- Holds the air cylinder that drives a screwdriver slide up and down.
- Datum: the cylinder's axis, on the plane of the frame's top edge; y runs back.
- Cylinder: stands above the bracket on a 19 mm shoulder. Its M16 x 1.5 nose points down, 17 mm long, and takes a nut 24 across flats and 8 high.
- Frame: a 10 mm plate from y = 48 to 58, with M5 threads at x = ±26, y = 53. A block behind it is flush with its top.
- Room: another plate starts at y = 68. In front, a driver 37 mm across rises past, with its axis at y = -40.
- Load: 140 N up along the cylinder's axis and 120 N down, at every cycle.
- Indoors, dry; 200 a year.

The cylinder stands 53 mm in front of its screws, so this is a short cantilever. A flat plate does it, milled from 6061 and anodised.

At 6 mm thick and 64 wide, the section through the two screw holes is 53 mm wide: 140 x 53 / 318 mm³ = 23 MPa. The nose end lifts by about 0.1 mm, which a slide on its own rail doesn't feel.

The plate runs back to y = 67, 1 mm short of the next plate. It thus bears on the block behind the screws, and under the upward load they take 140 x 67 / 14 = 670 N between them. The downward load is harder on them, as it tips the plate over the frame's front edge at y = 48, only 5 mm from the screws: 120 x 48 / 5 = 1150 N between them, still little for two M5.

In front it ends at y = -16. That covers the nut's corners at 13.9 mm and leaves 5.5 mm to the passing driver. The 16.2 mm hole has a lead-in on top, where the nose enters.

The model, in FreeCAD:

```python
"""Cylinder bracket."""

import FreeCAD as App
import Part
from FreeCAD import Vector

SIDES = (-1, 1)
CLEAR = {3: 3.4, 4: 4.5, 5: 5.5, 6: 6.6, 8: 9}  # ISO 273, medium
LEAD_IN = 0.4
BOX_Y = 240
BACK_W = 64
BACK_T = 10
BACK_Y = 220
BRACKET_T, BRACKET_SCREW_X, CYLINDER_Y = 6, 26, 172


def oblong(us, vs, height, r):
    block = Part.makeBox(us[1] - us[0], vs[1] - vs[0], height, Vector(us[0], vs[0], 0))
    corners = [e for e in block.Edges if e.BoundBox.ZLength > height / 2]
    return block.makeFillet(r, corners)


def drilled(shape, d, depth, points):
    """Holes in a face that looks up."""
    for p in points:
        shape = shape.cut(Part.makeCylinder(d / 2, depth, p - Vector(0, 0, depth)))
    return shape


def seated(shape, d, depth, points):
    """Fitted bores, each with its lead-in."""
    shape = drilled(shape, d, depth, points)
    for p in points:
        shape = shape.cut(Part.makeCone(d / 2, d / 2 + LEAD_IN, LEAD_IN, p - Vector(0, 0, LEAD_IN)))
    return shape


rear, screws = BOX_Y - CYLINDER_Y - 1, BACK_Y + BACK_T / 2 - CYLINDER_Y
bracket = oblong((-BACK_W / 2, BACK_W / 2), (-16, rear), BRACKET_T, 3)
bracket = seated(bracket, 16.2, BRACKET_T, [Vector(0, 0, BRACKET_T)])  # ISO 6432 nose, M16 x 1.5
bracket = drilled(bracket, CLEAR[5], BRACKET_T, [Vector(s * BRACKET_SCREW_X, screws, BRACKET_T) for s in SIDES])

result = bracket
Part.show(result)
```
